- First gear of a small servo's reduction; it sits on the motor shaft.
- Shaft: 1.5 mm, ending 4.3 mm above the motor's face.
- It drives a brass wheel of 49 teeth, module 0.3, 20 degrees. The wheel's tips are 15.0 mm across and its roots 13.65. Centres are 8.7 mm apart and may close by 0.1 mm, as the case is moulded.
- The wheel's 1.1 mm face lies 2.7 to 3.8 mm above the motor's face.
- Surroundings: a bore of about 5 mm, open toward the wheel.
- Up to 6 mN m at stall, up to 22,000 rpm, greased.
- 60,000 a year.

Centres and wheel settle the count: 2 x 8.7 / 0.3 - 49 = 9 teeth. So few teeth on a 1.5 mm shaft leave little metal under the roots. I shift the profile out by 0.35 module, which puts the roots at 2.16 mm and leaves 0.34 mm of wall round the bore. Unshifted, it would be under 0.24. A trace of undercut remains.

The tips are turned to 3.5 mm so that they keep a land. They clear the wheel's roots by about 0.12 mm, enough for centres that close by 0.1.

The torque is small, so free-cutting brass will do. It is turned and drilled, reamed to 1.48 mm for a press fit, and hobbed on that bore so that the teeth run true at 22,000 rpm. It is 2.4 mm long, more than the wheel needs, for grip on the shaft and for some tolerance in how far it is pressed on.

The model, in FreeCAD:

```python
"""Motor pinion; z = 0 is its lower end, 1.8 mm above the motor's face."""

import math
import FreeCAD as App
import Part
from FreeCAD import Vector

PRESSURE_ANGLE, BACKLASH = 20, 0.015  # a gear is thinned by BACKLASH
MOTOR_PINION = (0.3, 9, 0.35)
ROOT_ROUND = 0.2  # of a module: the height of the round that the hob leaves at the root
TOPPED = {MOTOR_PINION: 0.01}  # turned under size, so that the tips keep a land


def tip_d(gear):
    module, teeth, shift = gear
    return module * (teeth + 2 + 2 * shift) - TOPPED.get(gear, 0)


MOTOR_PINION_FACE = 2.4
EDGE = 0.1
MOTOR_SHAFT = 1.5


def teeth(gear):
    """The section of an involute gear, with a tooth on +x."""
    module, count, shift = gear
    alpha, pitch = math.radians(PRESSURE_ANGLE), module * count / 2
    base, root, tip = pitch * math.cos(alpha), pitch + module * (shift - 1.25), tip_d(gear) / 2
    thickness = module * (math.pi / 2 + 2 * shift * math.tan(alpha)) - BACKLASH

    def half_angle(radius):
        roll = math.acos(min(base / radius, 1))
        return thickness / (2 * pitch) + math.tan(alpha) - alpha - math.tan(roll) + roll

    def point(radius, turn):
        return Vector(radius * math.cos(turn), radius * math.sin(turn), 0)

    foot = root + ROOT_ROUND * module
    radii = [foot, max(base, (foot + tip) / 2), tip]
    step, edges = 2 * math.pi / count, []
    for middle in (k * step for k in range(count)):
        rising, falling = ([point(r, middle + side * half_angle(r)) for r in radii] for side in (-1, 1))
        next_foot = point(foot, middle + step - half_angle(foot))
        for arc in (rising, (rising[-1], point(tip, middle), falling[-1]), falling[::-1], (falling[0], point(root, middle + step / 2), next_foot)):
            edges.append(Part.Arc(*arc).toShape())
    return Part.Face(Part.Wire(edges))


def bored(diameter, length):
    """A through bore from z = 0, chamfered at both mouths."""
    radius = diameter / 2
    lower = Part.makeCone(radius + EDGE, radius, EDGE)
    middle = Part.makeCylinder(radius, length - 2 * EDGE, Vector(0, 0, EDGE))
    upper = Part.makeCone(radius, radius + EDGE, EDGE, Vector(0, 0, length - EDGE))
    return middle.multiFuse([lower, upper])


MOTOR_PINION_BORE = MOTOR_SHAFT - 0.02
gear = MOTOR_PINION
face = MOTOR_PINION_FACE
bore = MOTOR_PINION_BORE

wheel = teeth(gear).extrude(Vector(0, 0, face))
result = wheel.cut(bored(bore, face))
Part.show(result)
```
